- Window pane for the sloping key panel of a laboratory shaker. Three lit readouts are read through it, and it holds three indicator light pipes.
- Panel opening: 108.6 x 31.6 mm, corner radius 3.3 mm, through a 3 mm wall. Positions below are from its centre, x to the right and y up the slope.
- A 0.28 mm printed film covers the panel and needs a level surface under it. It is open over the readouts, 30 x 12 mm each, at x = -36, 0 and 36, y = -6.5. It is also open over the light pipes: 3 mm round over the two lower ones, and over the upper one a triangle, point up, with its corners 4.5 mm from the pipe's centre.
- The displays' faces stand 1.6 mm below the panel's face.
- Clear light pipes, 3 mm in diameter, end level with the panel's face at (-50.5, 4), (-37.5, 4) and (-32.5, 11).
- Load: a finger pressing on a readout.
- Room air; wiped with 70% ethanol.
- 400 a year.

The pane has to fill the opening level with the panel, let the digits through and carry three light pipes.

I cut it from 1.5 mm dark-tinted polycarbonate sheet. A flat outline needs no mould at 400 a year. The tint hides the unlit displays and lets the lit digits show.

At 108 x 31 mm it has 0.3 mm of play all round in the opening. Its thickness leaves 0.1 mm above the displays, so a pressing finger bends it only until they back it up. It reaches 3 mm past the outer readouts at each end and 3 mm below them, which gives the film a border to stick to. At the upper light pipe there is none: the point of the film's triangle lies 11 + 4.5 = 15.5 mm up, right on the pane's top edge, so ethanol can run into the gap and down to the displays. I've asked the film's designer to make that opening 3 mm round, like the lower two, with the triangle printed about it. It then ends 11 + 1.5 = 12.5 mm up, which leaves a border of 3 mm, and the pane stays as it is.

The tint would dim the indicators, so their pipes pass through 3.1 mm holes and end at the front face.

The readout openings leave the polycarbonate bare to the ethanol. It carries no lasting load there, but its resistance is to be tested.

CAD program (CadQuery, mm):

```python
"""Lens."""

import cadquery as cq

LAMPS, HOT_LAMP = [(-94, -25), (-81, -25), (-81, -58), (-45, -58), (30, -64)], (-76, -18)
LENS_AT = (-43.5, -29)
LENS = (108, 31)
LENS_T = 1.5
LAMP_HOLE = 3.1

result = (
    cq.Workplane("XY")
    .box(*LENS, LENS_T, centered=(True, True, False))
    .edges("|Z")
    .fillet(3)
    .faces(">Z")
    .workplane(origin=(0, 0, 0))
    .pushPoints([(x - LENS_AT[0], y - LENS_AT[1]) for x, y in (*LAMPS[:2], HOT_LAMP)])
    .hole(LAMP_HOLE)
)
```
